Design the right-hand cheek of the tiller's hinge bracket, 300 a year. A matching cheek, outside this job, stands on the left.

Datum: the steering axis, at the underside of the steel block that turns with it. The block runs 45 mm ahead of and behind the axis, is 50 mm high and 63 mm wide; your part lies against its right face. The tiller's M16 hinge bolt crosses 110 mm behind and 95 mm up. A 10 mm stop bolt, which also holds a 900 N gas spring, crosses 146.1 mm behind and 64.7 mm up. An 8 mm cross plate, 28 mm high, ties both sides together, its rear face 180 mm behind and its foot 1 mm up.

An operator leaning on the grips with 400 N, 650 mm from the hinge, loads the stop bolt with 5.5 kN, shared by the two sides. Pushing sideways puts 3.7 kN fore and aft into each.

The block's side is flat and both bolts cross square to it, so a flat plate is enough: 8 mm S355, laser-cut and welded to the block and the cross plate.

The outline wraps what it has to hold. It has a 28 mm radius round the hinge bolt and a 20 mm one behind the stop bolt. Its front dips to the top of the block. The foot starts 1 mm above the block's underside and reaches back to the cross plate's rear face, so the bracket becomes a closed box where the tiller twists it.

The holes are 16.2 and 10.2 mm. They are drilled through both side plates in line after welding, as the bolts would otherwise bind. At the stop bolt, 2.75 kN on 10 x 8 mm gives a bearing pressure of 34 MPa.

CAD program (FreeCAD, mm):

```python
"""Tiller cheek, drawn flat: x runs rearward and y up, and the brief's datum lies at x = 1450, y = 595. The outer face is at z = 0; the face at z = 8 lies against the block."""

import FreeCAD as App
import Part
from FreeCAD import Vector
from math import asin, atan2, cos, degrees, dist, radians, sin

WHEELBASE = 1450
TAPER_T = 19
TAPER_SEAT = 29
STEM_SHOULDER = 337
STEER_TUBE_L = 260
STEER_TUBE_Z = STEM_SHOULDER + TAPER_T - TAPER_SEAT
STEM_TOP = STEER_TUBE_Z + STEER_TUBE_L + TAPER_T - TAPER_SEAT
DUST_CAP_T = 18
BLOCK_T = 50
BLOCK_Z = STEM_TOP + DUST_CAP_T
TILLER_X = 1560
TILLER_Z = 690
TILLER_LEAN = 8
TILLER_CHEEK_T = 8
TILLER_END = 1630
GAS_FOOT = (40, -25)
TILLER = App.Placement(Vector(TILLER_X, 0, TILLER_Z), App.Rotation(Vector(0, 1, 0), TILLER_LEAN))


def spot(frame, x, y, z):
    """A point of a link, in the machine's coordinates."""
    return [round(v, 3) for v in frame.multVec(Vector(x, y, z))]


def polar(radius, angle):
    return radius * cos(radians(angle)), radius * sin(radians(angle))


def outline(*circles):
    """The outline that runs anticlockwise round circles (x, y, r); r = 0 is a corner, r < 0 a hollow."""
    tangents = []
    for (x0, y0, r0), (x1, y1, r1) in zip(circles, circles[1:] + circles[:1]):
        out = degrees(atan2(y1 - y0, x1 - x0) - asin((r1 - r0) / dist((x0, y0), (x1, y1)))) - 90
        a, b = [Vector(x, y, 0) + Vector(*polar(r, out), 0) for x, y, r in ((x0, y0, r0), (x1, y1, r1))]
        tangents.append((a, b, out))
    edges = []
    for (a, b, out), (c, _, out_next), (x, y, r) in zip(tangents, tangents[1:] + tangents[:1], circles[1:] + circles[:1]):
        edges.append(Part.LineSegment(a, b).toShape())
        if r:
            turn = (out_next - out + 180) % 360 - 180
            middle = Vector(x, y, 0) + Vector(*polar(r, out + turn / 2), 0)
            edges.append(Part.Arc(b, middle, c).toShape())
    return Part.Face(Part.Wire(edges))


def holes(shape, d, *points):
    """Cuts round holes through the cheek."""
    for x, y in points:
        shape = shape.cut(Part.makeCylinder(d / 2, TILLER_CHEEK_T + 2, Vector(x, y, -1)))
    return shape


front, gas = WHEELBASE - 50, spot(TILLER, GAS_FOOT[0], 0, GAS_FOOT[1])
profile = outline((front, BLOCK_Z + 1, 0), (TILLER_END, BLOCK_Z + 1, 0), (TILLER_END - 20, TILLER_Z - 25, 20), (TILLER_X, TILLER_Z, 28), (front + 15, BLOCK_Z + BLOCK_T - 15, 15))
cheek = profile.extrude(Vector(0, 0, TILLER_CHEEK_T))
cheek = holes(cheek, 16.2, (TILLER_X, TILLER_Z))
cheek = holes(cheek, 10.2, (gas[0], gas[2]))

result = cheek
Part.show(result)
```
